Rain, spray and sun fall on the electronics in a drone's hub, and this cover keeps them off. It sits on a skirt at the level of the arms' axes, which is the datum. The skirt's outline has ends 136.5 mm from the centre, sides bowed from 141.5 to 144.5 mm and corner flats at 168 mm, where rubber collars round the four arms need 46 mm openings, half of each in the cover. Each end has two rounded noses, 84 mm to either side of its middle, that reach 145.2 mm from the centre line. A lip 2.5 mm high stands on the inner half of the skirt's 2.2 mm wall, which at the ends leans in 1.5 degrees on its way down.

The tallest unit, 40 x 54 mm at the centre, reaches 49.5 mm up. The skirt has an 8 mm hole in the middle of its front and rear, 24 mm down, with a flat ledge inside 2.4 mm above the hole's middle. A rib stands 31.5 mm down at the rear only. The cover must come off with nothing more than a pen, and fit one way round. Yearly need: 1,500.

ASA keeps its colour and toughness in sunlight, and injection moulding gives the shell and its latches in one piece. The wall is 2.2 mm with 1.5 degrees of draft. The roof curves both ways, with two raised shoulders and a channel between them. Its inside is 53.8 mm up at the centre, about 4 mm over the tallest unit. A rebate takes the skirt's lip.

Two tongues hang into the skirt, and their buttons catch 1.5 mm deep under the ledges. Each tongue tapers from about 2.5 mm at the seam to 1.3 mm at its tip, so it bends along its length. A pen pushes the front button in while a finger lifts a 36 mm wide lip in the middle of the front.

The front tongue is 36 mm long and the rear one 31 mm. Put on backwards, the long one meets the rib and holds that end 4.5 mm high, so it can't latch there. The short one can still catch at the other end, but the open seam shows the mistake.

CAD program (CadQuery, mm):

```python
"""Canopy."""

import math
import cadquery as cq

LEAST_DRAFT = 0.6  # degrees, on the tongues' inner faces
LEAD_IN = 0.5
ARM_ANGLES = (45, 135, 225, 315)
SHELL_WALL, SHELL_DRAFT = 2.2, 1.5
END_Y, CORNER_R, SIDE_X, SIDE_BULGE = 136.5, 168, 141.5, 3
RIDGE_X, RIDGE_Y, RIDGE_BULGE, NOSE_X = 57, 131, 6, 86.5
SHOULDER_CORNERS, NOSE_BLEND = (9, 20, 14), 4  # radii at the ridge, the nose and the side
SHOULDER_CROWN, CHANNEL_CROWN = (61, 400, 635), (56, 400, 520)  # height, radius across, radius along
CHANNEL_HALF, CANOPY_EDGE = 80, 6.5
LAP_H, LAP_PLAY = 2.5, 0.2
NOTCH_D = 46
LATCH_Z = -24
LATCH_D = 8
LATCH_CATCH, LATCH_PLAY, LATCH_LEDGE = 1.5, 0.25, 2.4  # the ledge lies so far above the hole's middle
TONGUE_W, TONGUE_TIP, TONGUE_TOP = 16, 1.3, 37.8
TONGUE_LS = (36, 31)
FINGER_LIP = (36, 3, 3)  # in the middle of the canopy's front: wide, out, high
COLLAR_T = 5
PLATE_CORNER_R = 158
FAR = 400  # beyond any piece
ALONG_X = cq.Plane(origin=(0, 0, 0), xDir=(0, 0, 1), normal=(1, 0, 0))


def tan(degrees):
    return math.tan(math.radians(degrees))


def moved_in(corners, inset):
    """The corners of a counter-clockwise polygon whose sides are all moved in by inset."""
    points, result = [cq.Vector(*corner) for corner in corners], []
    for before, here, after in zip(points[-1:] + points, points, points[1:] + points):
        a, b = (cq.Vector(start.y - end.y, end.x - start.x).normalized() for start, end in ((before, here), (here, after)))
        result.append((here + (a + b) * (inset / (1 + a.dot(b)))).toTuple()[:2])
    return result


def rod(d, start, end, plane):
    """A cylinder along the plane's normal."""
    return cq.Workplane(plane).workplane(offset=start).circle(d / 2).extrude(end - start)


def shoulder_plan(inset):
    """The right shoulder of the shell from above."""
    corner = CORNER_R * math.sqrt(2)
    front = ((SIDE_X, corner - SIDE_X), (NOSE_X, corner - NOSE_X), (RIDGE_X, RIDGE_Y))
    corners = moved_in([(x, -y) for x, y in front[::-1]] + list(front), inset)
    wire = (
        cq.Workplane("XY")
        .moveTo(*corners[0])
        .lineTo(*corners[1])
        .lineTo(*corners[2])
        .threePointArc((corners[2][0] + SIDE_BULGE, 0), corners[3])
        .lineTo(*corners[4])
        .lineTo(*corners[5])
        .threePointArc((corners[5][0] + RIDGE_BULGE, 0), corners[0])
        .close()
        .val()
    )
    plan = cq.Sketch().face(wire)
    for (x, y), radius in zip(corners, (*SHOULDER_CORNERS, *SHOULDER_CORNERS[::-1])):
        plan = plan.reset().vertices(cq.NearestToPointSelector((x, y, 0))).fillet(radius - inset)
    return plan.reset()


def crowned(plan, crown, inset):
    """A drafted block under a doubly curved roof, with its upper edge rounded."""
    height, across, along = (size - inset for size in crown)
    section = (
        cq.Sketch()
        .push([(0, height - across)])
        .circle(across)
        .reset()
        .push([(0, height - across / 4)])
        .rect(2 * across, across, mode="i")
        .reset()
    )
    roof = (
        cq.Workplane("XZ")
        .placeSketch(section)
        .revolve(60, (0, height - along, 0), (1, height - along, 0))
        .rotate((0, 0, height - along), (1, 0, height - along), -30)
    )
    return (
        cq.Workplane("XY")
        .placeSketch(plan)
        .extrude(crown[0] + 1, taper=SHELL_DRAFT)
        .intersect(roof)
        .faces(">Z")
        .edges()
        .fillet(CANOPY_EDGE - inset)
        .clean()
    )


def canopy_body(inset):
    """Two raised shoulders with a channel between them, inset from the outer skin."""
    right = crowned(shoulder_plan(inset), SHOULDER_CROWN, inset)
    left = right.mirror("YZ")
    channel_plan = cq.Sketch().rect(2 * CHANNEL_HALF, 2 * (END_Y - inset)).vertices().fillet(NOSE_BLEND + CANOPY_EDGE).reset()
    channel = crowned(channel_plan, CHANNEL_CROWN, inset)
    body = left.union(cq.Workplane("XY").add(channel).add(right))
    block_edges = [e for block in (channel, right, left) for e in block.edges().vals()]
    seams = cq.Compound.makeCompound(body.edges().vals()).cut(*block_edges).Edges()
    return body.newObject([e for e in seams if e.Center().z > 1]).fillet(NOSE_BLEND + inset).clean()


def arm_notches():
    return [rod(NOTCH_D, PLATE_CORNER_R, CORNER_R + COLLAR_T, ALONG_X).rotate((0, 0, 0), (0, 0, 1), angle) for angle in ARM_ANGLES]


def end_wall(z):
    """The inside of the shell's end wall at height z."""
    return END_Y - SHELL_WALL - abs(z) * tan(SHELL_DRAFT)


def snap_tongue(length):
    """Hangs from the canopy's end wall; its button catches in the skirt's hole."""
    face = [(end_wall(z) - LAP_PLAY, z) for z in (0, -length)]
    top = TONGUE_TOP
    back = face[1][0] - TONGUE_TIP
    button, rise, ledge = end_wall(LATCH_Z) + LATCH_CATCH, LATCH_D / 2 - LAP_PLAY, LATCH_Z + LATCH_LEDGE - LATCH_PLAY
    pip = (
        cq.Workplane("YZ")
        .polyline([(back, LATCH_Z - 2 * rise), (button, LATCH_Z + LEAD_IN), (button, ledge), (back, ledge)])
        .close()
        .extrude(LATCH_D, both=True)
        .intersect(rod(2 * rise, back + TONGUE_TIP / 2, button, cq.Plane((0, 0, LATCH_Z), (1, 0, 0), (0, 1, 0))))
    )
    root = (face[0][0], LAP_H + LAP_PLAY), (face[0][0] + SHELL_WALL / 2, LAP_H + LAP_PLAY), (end_wall(top) + SHELL_WALL / 2, top - CANOPY_EDGE / 2)
    front_view = (
        cq.Workplane("XZ")
        .polyline([(-TONGUE_W / 2, -length), (TONGUE_W / 2, -length), (TONGUE_W / 2 + 2, top), (-TONGUE_W / 2 - 2, top)])
        .close()
        .extrude(FAR, both=True)
        .edges("|Y and <Z")
        .fillet(3)
    )
    return (
        cq.Workplane("YZ")
        .polyline([face[1], face[0], *root, (back - (top + length) * tan(LEAST_DRAFT), top), (back, -length)])
        .close()
        .extrude(TONGUE_W, both=True)
        .intersect(front_view)
        .union(pip)
    )


def snap_tongues():
    return [snap_tongue(length).rotate((0, 0, 0), (0, 0, 1), angle) for length, angle in zip(TONGUE_LS, (0, 180))]


def finger_lip():
    """A finger lifts the nose by it while a pen holds that button in; the gap then gives a hold for the rear."""
    wide, out, high = FINGER_LIP
    room = cq.Workplane("XY").box(2 * wide, 2 * out, high, centered=(True, False, False)).translate((0, END_Y - LEAD_IN, 0))
    return (
        cq.Workplane("XY", origin=(0, END_Y - out, 0))
        .placeSketch(cq.Sketch().rect(wide, 4 * out).vertices().fillet(out - LEAD_IN).reset())
        .extrude(high + 1, taper=3 * SHELL_DRAFT)
        .intersect(room)
    )


def canopy_rebate():
    """The room for the skirt's lip."""
    inset, high = SHELL_WALL / 2, LAP_H + LAP_PLAY
    shoulder = cq.Workplane("XY").placeSketch(shoulder_plan(inset)).extrude(high)
    return (
        cq.Workplane("XY")
        .box(2 * CHANNEL_HALF, 2 * (END_Y - inset), high, centered=(True, True, False))
        .union(shoulder)
        .union(shoulder.mirror("YZ"))
        .edges("|Z")
        .filter(lambda e: abs(abs(e.Center().y) - END_Y + inset) < 1e-4 and abs(e.Center().x) < CHANNEL_HALF)
        .fillet(NOSE_BLEND + inset)
    )


def make_canopy():
    canopy = canopy_body(0).cut(canopy_body(SHELL_WALL))
    for room in (canopy_rebate(), *arm_notches()):
        canopy = canopy.cut(room)
    for piece in (*snap_tongues(), finger_lip()):
        canopy = canopy.union(piece)
    return canopy


result = make_canopy()
```
